A robot's elbow turns on two taper roller bearings, drawn together by a long tie rod. A piece between their inner rings has to set how tightly the rollers run.

- Inner rings: 50 mm bore, with facing end faces 134 mm apart, nominally
- The two pins that carry them reach 12 mm past those faces, with noses of 44 mm diameter
- An M16 tie rod passes through the middle
- The housing around it, which turns, is open to 82 mm
- Clamping force: 60 kN
- The bearings' preload must be adjustable to each housing at assembly, and then stay fixed
- Greased, closed room; one per robot, 60 a year

Preload depends on a few hundredths of a millimetre, and castings and bearings vary by more. I therefore use a plain sleeve whose end is faced to suit each elbow. Once the tie rod is tight, nothing can work loose.

It is turned from thick-walled C45 tube, 135 mm long. That is 1 mm over the nominal gap: a sleeve of 134 mm has nothing to face off, and where the rings stand further apart it is too short, and the tie rod's pull goes into the rollers. The spare millimetre is on one end, which is faced to suit at assembly and its edges chamfered again. The 44.2 mm bore slips over the pins' noses with 0.2 mm of play, so they centre the sleeve as they are pushed in. The tie rod has ample room inside.

The outside is 58 mm. Beyond the rings' 50 mm bore, and less its 0.5 mm chamfer, this leaves a contact band 3.5 mm wide, where 60 kN presses with 102 MPa. The sleeve's own section of 1,108 mm² carries 54 MPa and shortens by about 0.035 mm, which has to be allowed for when facing it. The turning housing is 12 mm away.

CAD program (CadQuery, mm):

```python
"""Elbow spacer. The tie rod clamps both cones on it; it is faced to the length that preloads the taper rollers."""

import cadquery as cq

# the rod through both elbow pins
TIE_PILOT = 44
TIE_SPACER = 58
# 32210
TAPER_BACK = 90
TAPER_CONE = 23
FACING = 1  # stock on one end, over the nominal gap between the cones; faced to suit at assembly

edge = 0.5
start = TAPER_CONE - TAPER_BACK
end = TAPER_BACK - TAPER_CONE + FACING

result = (
    cq.Workplane("XY", origin=(0, 0, start))
    .circle(TIE_SPACER / 2)
    .circle((TIE_PILOT + 0.2) / 2)
    .extrude(end - start)
    .faces("|Z")
    .edges()
    .chamfer(edge)
)
```
